Wanted, 300 a year: the driven pulley for the hollow roll axis of a robot's forearm. It bolts to the end face of a gear's rotating input, 70 mm outside, with six M4 threads on a 60 mm circle, and a fixed pipe of 48 mm passes through its middle. An HTD 5M belt, 9 mm wide, runs with its centre line 8 mm beyond that end face and comes from a 48-tooth pulley with flanges on both sides; the reduction is 1.25 to 1, the speed up to 2,500 rpm and the peak torque 4.6 N m. The belt has to go on after the pulley is screwed down.

A reduction of 1.25 from 48 teeth gives 60 teeth and an outside of 94.35 mm. At 4.6 N m the belt pulls with under 100 N, so aluminium 6061 is strong enough, and it keeps the inertia low on a part that starts and stops with the motor. It is turned, then its grooves and holes are milled.

A recess of 70 mm, 2 mm deep, slips over the gear's input and centres the pulley; the six screws only clamp. The 50 mm bore clears the fixed pipe by 1 mm all round.

There is one flange, 100 mm across, on the gear's side. The other side is open, so the belt slides on last, and the motor pulley's two flanges keep it in line. The grooved face is 11.5 mm wide for the 9 mm belt.

The 60 grooves have the form of the HTD 5M profile: 3 mm wide and 2.2 mm deep, with a round bottom and edges rounded by 0.43 mm, so that they open to 3.8 mm at the rim. The teeth of the belt widen to about 3.8 mm at their roots. Plain slots, 3 mm wide with sharp edges, would be 0.8 mm too narrow there; the belt would ride on the edges and wear fast. An end mill cuts the grooves from the open side.

CAD program (CadQuery, mm):

```python
"""J4 pulley."""

import math
import cadquery as cq

BELT_PITCH = 5
BELT_LAND = 0.57
GROOVE_WIDTH = 3
GROOVE_DEPTH = 2.2
GROOVE_EDGE = 0.43  # radius of a groove's edges, where the belt's teeth widen


def polar(r, degrees, at=(0, 0)):
    return at[0] + r * math.cos(math.radians(degrees)), at[1] + r * math.sin(math.radians(degrees))


def pitch_radius(teeth):
    return teeth * BELT_PITCH / (2 * math.pi)


def pulley_d(teeth):
    return round(2 * (pitch_radius(teeth) - BELT_LAND), 2)


def grooves(teeth, height):
    """A pulley's round-bottomed grooves with rounded edges; one lies on x."""
    rim, half = pulley_d(teeth) / 2, GROOVE_WIDTH / 2
    low, wide = rim - GROOVE_DEPTH + half, half + GROOVE_EDGE
    top = math.sqrt(rim ** 2 - wide ** 2) + 0.003  # the rounding ends just outside the rim
    high = top - GROOVE_EDGE
    groove = (
        cq.Workplane("XY")
        .moveTo(low, half)
        .threePointArc((low - half, 0), (low, -half))
        .lineTo(high, -half)
        .threePointArc(polar(GROOVE_EDGE, 45, (high, -wide)), (top, -wide))
        .lineTo(rim + 1, -wide)
        .lineTo(rim + 1, wide)
        .lineTo(top, wide)
        .threePointArc(polar(GROOVE_EDGE, -45, (high, wide)), (high, half))
        .close()
        .extrude(height)
        .val()
    )
    return cq.Workplane("XY").polarArray(0, 0, 360, teeth).eachpoint(lambda loc: groove.moved(loc))


J4_BORE = 50
J4_INPUT = 70
J4_INPUT_PCD = 60
J4_TEETH = 60
J4_PULLEY_T = 13.5
FLANGE_D = 100
FLANGE_LOW, FLANGE_TOP = -2, 2
SCREW_CLEAR = 4.5
EDGE = 0.3  # chamfer of the outer corners

flange, rim = FLANGE_D / 2, pulley_d(J4_TEETH) / 2
seat, bore = J4_INPUT / 2, J4_BORE / 2

# (radius, z) corners, up the outside and down the bore
blank = (
    cq.Workplane("XZ")
    .polyline([
        (flange - EDGE, FLANGE_LOW),
        (flange, FLANGE_LOW + EDGE),
        (flange, FLANGE_TOP - EDGE),
        (flange - EDGE, FLANGE_TOP),
        (rim, FLANGE_TOP),
        (rim, J4_PULLEY_T - EDGE),
        (rim - EDGE, J4_PULLEY_T),
        (bore + EDGE, J4_PULLEY_T),
        (bore, J4_PULLEY_T - EDGE),
        (bore, EDGE),
        (bore + EDGE, 0),
        (seat, 0),
        (seat, FLANGE_LOW + EDGE),
        (seat + EDGE, FLANGE_LOW),
    ])
    .close()
    .revolve(360, (0, 0, 0), (0, 1, 0))
)

screws = (
    cq.Workplane("XY")
    .polarArray(J4_INPUT_PCD / 2, 0, 360, 6)
    .circle(SCREW_CLEAR / 2)
    .extrude(J4_PULLEY_T)
)

result = (
    blank
    .cut(grooves(J4_TEETH, J4_PULLEY_T - FLANGE_TOP).translate((0, 0, FLANGE_TOP)), clean=False)
    .cut(screws)
)
```
